- Sits on each side of a folding propeller blade's root, between root and hub plate.
- The blade must swing by hand for stowing, yet stay where it is put: about 8 N·m of friction per blade.
- Blade root: flat faces 44 mm in diameter, around a 20 mm hole whose bronze bush ends 0.2 mm below them. Pivot sleeve through it: 15.9 mm.
- The hub's gap will be machined to suit, with up to 1 mm per side for this part.
- A bolt clamps the stack with 4 kN. Flapping may raise the edge pressure to about 8 MPa.
- No grease on these faces; rain and dust get in.
- Two per blade, eight blades per aircraft, 300 aircraft a year: 4,800.

Friction has to be low and steady under a high clamp force, without grease. PTFE gives that, and its breakaway friction is hardly above its sliding friction, so the blade does not jerk when it is moved.

The ring uses the whole flat of the root, 44 mm outside, with a 16.4 mm hole that clears the sleeve by 0.25 mm all round. The root bears on it outside the 20 mm hole, on 1,206 mm², so 4 kN presses with 3.3 MPa. With a friction coefficient near 0.06 and a mean radius of 16 mm, two faces give 2 × 4,000 × 0.06 × 0.016 = 7.7 N·m.

PTFE creeps under load. At 0.5 mm thick, little of it can squeeze out, and the bolt keeps more of its tension than with a thicker ring. It is a plain flat ring, punched from sheet with a simple steel-rule die. It must not be cut by laser: the heat breaks PTFE down into poisonous fumes.

The part in FreeCAD (millimetres):

```python
"""Friction washer."""

import FreeCAD as App
import Part
from FreeCAD import Vector

ROOT_R = 24
WASHER_T = 0.5
PIVOT_D = 16


def tube(d, bore, z0, z1):
    outer = Part.makeCylinder(d / 2, z1 - z0, Vector(0, 0, z0))
    return outer.cut(Part.makeCylinder(bore / 2, z1 - z0, Vector(0, 0, z0)))


def make_friction_washer():
    return tube(2 * ROOT_R - 4, PIVOT_D + 0.4, 0, WASHER_T)


result = make_friction_washer()
Part.show(result)
```
